A thyristor module controls a furnace's heating and gives off about 40 W (39 A at roughly 1 V). This part cools it inside the furnace's base.

- Mounting: an upright steel plate with four M4 threads, 114 mm apart across and 100 mm apart in height.
- Air: a fan overhead draws it upward past the plate, at about 35 °C.
- The module's seat must stay below 85 °C, where a thermostat cuts the heating.
- Module: foot 20 x 92 mm, upright, two M5 screws 80 mm apart.
- Thermostat: 17 mm cap, two M3 screws 24 mm apart, on the same metal as the module.
- Both face away from the plate, toward a service hatch.
- The part is earthed through its mounting.
- Room in front of the plate: 140 mm wide, 170 mm high, 70 mm deep.
- 60 a year.

With 35 °C air and a limit of 85 °C, 40 W may warm the seat by 50 K at most. The air moves upward, so the fins must stand upright and stay open at both ends. A finned aluminium profile does that with one saw cut at each end, here 140 mm apart.

The profile is 100 mm wide and 60 mm deep, with seven fins between two side walls. Their surface is about 0.11 m². At an estimated 9 W/m²K it sheds 1 W/K, so 40 W means a rise of 40 K, to be tested.

A 10 mm base spreads the heat from the narrow module. The tapped holes lie midway between fins, so drill and tap run right through the base without cutting into a fin. The thermostat sits beside the module's upper end.

Feet 3 mm thick reach out beyond the walls, where a key gets at their screws from the hatch. The surface is anodised black to radiate better. Seat, feet and threads stay bare, for heat contact and earth.

The part in FreeCAD (millimetres):

```python
"""Heat sink, drawn lying on its feet. The origin is midway between the plate's four threads; y points up in the furnace, and z toward the hatch."""

import FreeCAD as App
import Part
from FreeCAD import Vector

CLEAR = {3: 3.4, 4: 4.5, 5: 5.5, 6: 6.6, 8: 9}  # ISO 273 medium
SINK_W = 100
SINK_L = 140
SINK_H = 60
SINK_HOLE = (57, 50)
SINK_BASE = 10
SINK_FOOT = 3
FIN_PITCH = 12
THYRISTOR_X = -FIN_PITCH / 2
THYRISTOR_PITCH = 80
CUTOUT_ON_SINK = (2.5 * FIN_PITCH, 48)
CUTOUT_PITCH = 24
DOWN = Vector(0, 0, -1)
UP = Vector(0, 0, 1)
SIDES = (-1, 1)


def drill(shape, points, way, d, depth):
    return shape.cut([Part.makeCylinder(d / 2, depth, Vector(*p), way) for p in points])


def corners(x, y, about=(0, 0)):
    return [(about[0] + s * x, about[1] + k * y) for s in SIDES for k in SIDES]


def pair(middle, pitch):
    return (middle - pitch / 2, middle + pitch / 2)


SINK_TAPS = [(5, THYRISTOR_X, y) for y in pair(0, THYRISTOR_PITCH)] + [(3, CUTOUT_ON_SINK[0], y) for y in pair(CUTOUT_ON_SINK[1], CUTOUT_PITCH)]  # thread, x, y


def heat_sink_section(y):
    """The section as a face in x, z at the given y."""
    root, tip = SINK_H - SINK_BASE, 12
    outer = SINK_W / 2
    inner = outer - 4
    foot = outer + 14
    points = [
        (-inner, 0),
        (-foot, 0),
        (-foot, SINK_FOOT),
        (-outer, SINK_FOOT),
        (-outer, SINK_H),
        (outer, SINK_H),
        (outer, SINK_FOOT),
        (foot, SINK_FOOT),
        (foot, 0),
        (inner, 0),
        (inner, root),
    ]
    for i in range(3, -4, -1):
        x = i * FIN_PITCH
        points += [(x + 2, root), (x + 1, tip), (x - 1, tip), (x - 2, root)]
    points += [(-inner, root), (-inner, 0)]
    return Part.Face(Part.makePolygon([Vector(x, y, z) for x, z in points]))


sink = heat_sink_section(-SINK_L / 2).extrude(Vector(0, SINK_L, 0))
sink = drill(sink, [(x, y, 0) for x, y in corners(*SINK_HOLE)], UP, CLEAR[4], SINK_FOOT)
for d, x, y in SINK_TAPS:
    sink = drill(sink, [(x, y, SINK_H)], DOWN, d, SINK_BASE)

result = sink
Part.show(result)
```
